One pin design serves twice in a self-locking hook: as the pivot of a hand lever, and as the lock pin that stops the gate. Two per hook make 120,000 a year.

Distances are from the hook's mid-plane:
- The lever's cheeks lie from 9.75 to 11.75 mm on each side. One has an 8.5 mm hole, the other a 6 mm hole. The pin is fixed in them for good.
- As a pivot it turns in two bushes with 8.6 mm bores.
- As a lock pin it slides in an 8.5 mm slot through a hardened body that reaches 4.75 mm to each side. Two hardened gate plates, from 5.5 to 9 mm on each side, push on it with 56 kN in all, held once.
- Rain and cement dust get in.

The lock duty decides. An 8.35 mm shank slides in the slot with 0.15 mm of play and has 54.8 mm² in each of two shear planes, so 28 kN a side gives about 510 MPa. The gap between body and plates is only 0.75 mm, but the pin still bends: 28 kN at 2.5 mm from the body's face is 70 N·m, or about 1,220 MPa.

I cold head the pin from 42CrMo4 wire bought quenched and tempered, and induction harden the middle of the shank against the plates' edges. Head and tail stay soft, so the tail can be riveted. Zinc plating and baking follow. The margin leans on that hard skin, so it needs a load test.

A shoulder seats inside the cheek with the 6 mm hole. The tail is set to a dome 9 mm across and 2.4 mm high, and a 13 mm head, 2.5 mm high, covers the other cheek. Making the pivot the same piece hardens a pin that doesn't need it, but saves a set of tools.

The model, in CadQuery:

```python
"""Lever rivet."""

import math

import cadquery as cq

RUN_PLAY = 0.15
LEVER_HOLE, LEVER_TAIL = 8.5, 6
LEAD_IN = 0.3
DOME_D, DOME_H, DOME_RIM = 9, 2.4, 0.7  # the small rivets' set heads
LEVER_HEAD = (13, 2.5)
LEVER_T = 2
LEVER_INSIDE = 19.5


def dome_mid(d, h, z, side):
    """The middle point of a low round head's arc, which runs level at the axis; the head stands on z."""
    rise = h - DOME_RIM
    radius = ((d / 2) ** 2 + rise**2) / (2 * rise)
    angle = math.atan2(rise, d / 2)
    return radius * math.sin(angle), z + side * (h - radius * (1 - math.cos(angle)))


def make_rivet(hole, tail, inside, t, set_d, set_h, head_d, head_h):
    """A shouldered rivet as set: its head lies over one cheek, and the other cheek is gripped between shoulder and set head."""
    shank, face = (hole - RUN_PLAY) / 2, inside / 2 + t
    top = face + head_h
    return (
        cq.Workplane("XZ")
        .moveTo(0, -face - set_h)
        .threePointArc(dome_mid(set_d, set_h, -face, -1), (set_d / 2, -face - DOME_RIM))
        .lineTo(set_d / 2, -face)
        .lineTo(tail / 2, -face)
        .lineTo(tail / 2, -inside / 2)
        .lineTo(shank - LEAD_IN, -inside / 2)
        .lineTo(shank, LEAD_IN - inside / 2)
        .lineTo(shank, face)
        .lineTo(head_d / 2, face)
        .lineTo(head_d / 2, face + DOME_RIM)
        .threePointArc(dome_mid(head_d, head_h, face, 1), (0, top))
        .close()
        .revolve(360, (0, 0, 0), (0, 1, 0))
    )


result = make_rivet(LEVER_HOLE, LEVER_TAIL, LEVER_INSIDE, LEVER_T, DOME_D, DOME_H, *LEVER_HEAD)
```
